A generator set's radiator blows hot air into a discharge bay. A bulkhead round the radiator keeps that air from flowing back to the engine. This part fills the upright strip at either side, so 600 are needed a year. Widths are from the set's centreline.

- Close the height of 1,955 mm between the bulkhead's lower and upper panels, both 2 mm steel in one plane, and join them.
- Give a flat face to the radiator's sponge seal, which covers 950 to 995 mm and is squeezed from 15 to 12 mm.
- Reach out to the wall's lining at 1,147 mm without pressing into it.
- Stay flat enough for the seal under an air pressure of 300 Pa, an estimate to be tested.
- Leave the silencer free, 210 mm downstream.
- Bear air of about 65 °C: 40 °C outside plus 25 K from the radiator.

This is a tall, narrow strip held only at its ends, so stiffness decides its shape. As a flat 2 mm sheet, 195 mm wide, it would carry 0.0585 N/mm over 1,955 mm and bow by some 400 mm if nothing stopped it.

A flange 50 mm deep along the outer edge stiffens that edge. Alone, it raises the second moment of area from 130 to about 66,700 mm⁴, and the bow there falls to about 1 mm.

With that flange alone, the inner edge would be too weak. The bay's air presses it onto the seal, but the sponge, squeezed by a fifth, pushes back with about 10 kPa x 45 mm = 0.45 N/mm, 172 mm from the flange. Unchecked, that would twist the strip by some 40° at mid-height, so the edge would give way there until nearly all of the 3 mm squeeze was lost. The inner edge therefore has a flange too, 100 mm deep and pointing downstream, with its outer face at 944 mm to keep the bend clear of the seal. If its ends stand firm, that edge bows by about 1 mm, which leaves 2 mm of squeeze. It stands 110 mm from the silencer.

The ends don't stand firm yet. Each passes up to 0.45 x 1,955 / 2 = 440 N to a flat 2 mm panel, and the lower panel, 465 mm high, would bend away by far more than the 3 mm of squeeze. So the panels' designer is asked for a flange 100 mm deep along each panel's edge at the opening, and for two stays behind it, 580 mm from the centreline: from the lower panel to the base, and from the upper one to the roof. There they pass between the silencers and clear of the exhaust pipes, which leave no way straight up from the inner flanges. Each stay must hold about 870 N: 440 N from this part, and 0.45 x 1,900 / 2 = 430 N from the seal on the panel itself.

Under 440 N at either end, such a flange gives by about 0.5 mm there. With its stays it may give by 1 mm, which leaves 1 mm of squeeze at mid-height, or about 3 kPa against the air's 0.3 kPa. The model still lacks the panels' flanges and stays, and without them this part doesn't stay flat enough for the seal.

The outer flange points downstream and leaves 160 mm to the silencer. Its outer face is at 1,145 mm, 2 mm short of the wall's lining. The slot that remains is 2 x 1,955 = 3,910 mm², too small to return much air. The flat face begins at 950 mm, so the seal lies on it over its full width.

DC01 sheet is laser-cut and bent twice. At 2 mm it matches the panels above and below, to which it is welded edge to edge. The same piece, turned over, serves the other side.

CAD program (build123d, mm):

```python
"""Bulkhead side, as it stands on the left of the set.

x runs downstream from the face that meets the seal. y = 0 is where the flat face begins, 950 mm from the set's centreline, and z = 0 is at mid-height.
"""

from build123d import *

SHEET = 2  # 14 gauge
DIE_OPENING = 8  # of the brake, in thicknesses
PUNCH_R = 4
BULKHEAD_Y = 1145
SKID_TOP = 1075
RADIATOR_Y = 950
RADIATOR_TOP = 3140
FRAME_FLANGE = 55
ADD = Mode.ADD
UP = (0, 0, 1)
FRONT = (1, 0, 0)
LEFT = (0, 1, 0)
PLANES = {"x": Plane.YZ, "y": Plane.XZ, "z": Plane.XY}
AXES = {"x": Vector(FRONT), "y": Vector(LEFT), "z": Vector(UP)}


def level(axis, at):
    """The sketch plane across an axis; its coordinates are the other two, in the order x, y, z."""
    return Plane(AXES[axis] * at, PLANES[axis].x_dir, PLANES[axis].z_dir)


def outline(plane, corners):
    """A sketch through corners (u, v), or (u, v, radius) where they are rounded."""
    with BuildSketch(plane) as sketch:
        Polygon(*[c[:2] for c in corners], align=None)
        for u, v, *r in corners:
            if r and r[0]:
                fillet(sketch.vertices().sort_by_distance((u, v, 0))[0], r[0])
    return sketch.sketch


def prism(axis, corners, start, end, mode=ADD):
    extrude(outline(level(axis, min(start, end)), corners), abs(end - start), dir=AXES[axis], mode=mode)


def bend_radius(t):
    """What air bending gives inside, to half a millimetre; thin sheet takes the radius of the punch."""
    return max(PUNCH_R, round(2 * 0.16 * DIE_OPENING * t) / 2)


def strip(line, t):
    """The section of a sheet that lies to the left of a line and is bent at its corners."""
    points = [Vector(p) for p in line]
    ways = [(b - a).normalized() for a, b in zip(points, points[1:])]
    near, far, r = [], [], bend_radius(t)
    for p, a, b in zip(points, [ways[0], *ways], [*ways, ways[-1]]):
        q = p + Vector(-a.Y - b.Y, a.X + b.X) * (t / (1 + a.dot(b)))
        turn = round(a.cross(b).Z, 6)
        near.append((p.X, p.Y, turn and r + t * (turn > 0)))
        far.append((q.X, q.Y, turn and r + t * (turn < 0)))
    return near + far[::-1]


def folded(axis, line, t, start, end):
    prism(axis, strip(line, t), start, end)


OPENING_Z0, OPENING_Z1 = SKID_TOP + FRAME_FLANGE, RADIATOR_TOP - FRAME_FLANGE

wide, half = BULKHEAD_Y - RADIATOR_Y, (OPENING_Z1 - OPENING_Z0) / 2
bend = SHEET + bend_radius(SHEET)  # outside; keeps the inner flange's bend clear of the seal
with BuildPart() as side:
    folded("z", [(50, wide), (0, wide), (0, -bend), (100, -bend)], SHEET, -half, half)

result = side.part
```
